Join a conveyor screw to its gear motor. Datum is the coupling's screw-side end. The screw's round spigot, 8 mm, enters 11 mm and has a 2.5 mm cross hole 6 mm in. From the other side comes the motor's 8 mm D shaft, its flat 3 mm off the axis. Its tip lies at 11.5 mm and the flat runs on to 28.5.

A felt seal of 14 mm bore sits from 22 to 25 mm, and in one of the two places a 12 × 21 × 5 mm bearing from 25 to 30. There a printed scoop with a 16.3 mm bore slips over the first 21 mm and shares the cross hole.

Torque peaks at 1.2 N m at 240 rpm. Where the bearing is, the screw pushes toward the motor with up to 250 N; in the other place its thrust is taken at the screw's far end. Fine abrasive soil reaches the felt. We need four a year.

Two 8 mm shafts meet end to end, so the heart of the part is one 8 mm bore right through, which keeps them in line. I turn it from 303 stainless bar: it machines freely, and the felt with its trapped grit runs on it, which would score aluminium sooner.

The outside steps down toward the motor. The first 21 mm are 16 mm in diameter and fill the scoop's bore. A 14.5 mm land runs in the felt, and its end is the shoulder that passes the 250 N to the bearing's inner ring. The last 5 mm are 12 mm for that bearing.

A 2.5 mm hole at 6 mm takes a spring pin through coupling and spigot. At a radius of 4 mm, 1.2 N m is 150 N on each side of the pin. The motor's side gets an M4 set screw at 17.5 mm, well on the flat, in a 4 mm wall. With that screw loosened the motor pulls off; where the scoop covers it, the scoop comes off first.

The part in CadQuery (millimetres):

```python
"""Auger coupling."""

import cadquery as cq

END_X = 400
COUPLING_D = 16
SEAL_T = 3
SEAL_LAND = 14.5
SPIGOT_D = 8
COUPLING_X, AUGER_RACE, AUGER_PIN_X, AUGER_SET_X = 378, (12, 21, 5), 384, 395.5  # bearing 6801

land, race, d = END_X - COUPLING_X - 1, END_X - COUPLING_X + SEAL_T, AUGER_RACE[0]

coupling = (
    cq.Workplane("XY")
    .circle(COUPLING_D / 2)
    .extrude(land)
    .faces("<Z")
    .edges()
    .chamfer(0.5)
    .faces(">Z")
    .workplane()
    .circle(SEAL_LAND / 2)
    .extrude(race - land)
    .faces(">Z")
    .workplane()
    .circle(d / 2)
    .extrude(AUGER_RACE[2])
    .faces(">Z")
    .edges()
    .chamfer(0.3)
    .faces(">Z")
    .workplane()
    .hole(SPIGOT_D)
)

pin = (
    cq.Workplane("YZ", origin=(0, 0, AUGER_PIN_X - COUPLING_X))
    .circle(2.5 / 2)
    .extrude(COUPLING_D, both=True)
)
set_screw = (
    cq.Workplane("YZ", origin=(0, 0, AUGER_SET_X - COUPLING_X))
    .circle(4 / 2)
    .extrude(COUPLING_D)
)

result = coupling.cut(pin).cut(set_screw)
```
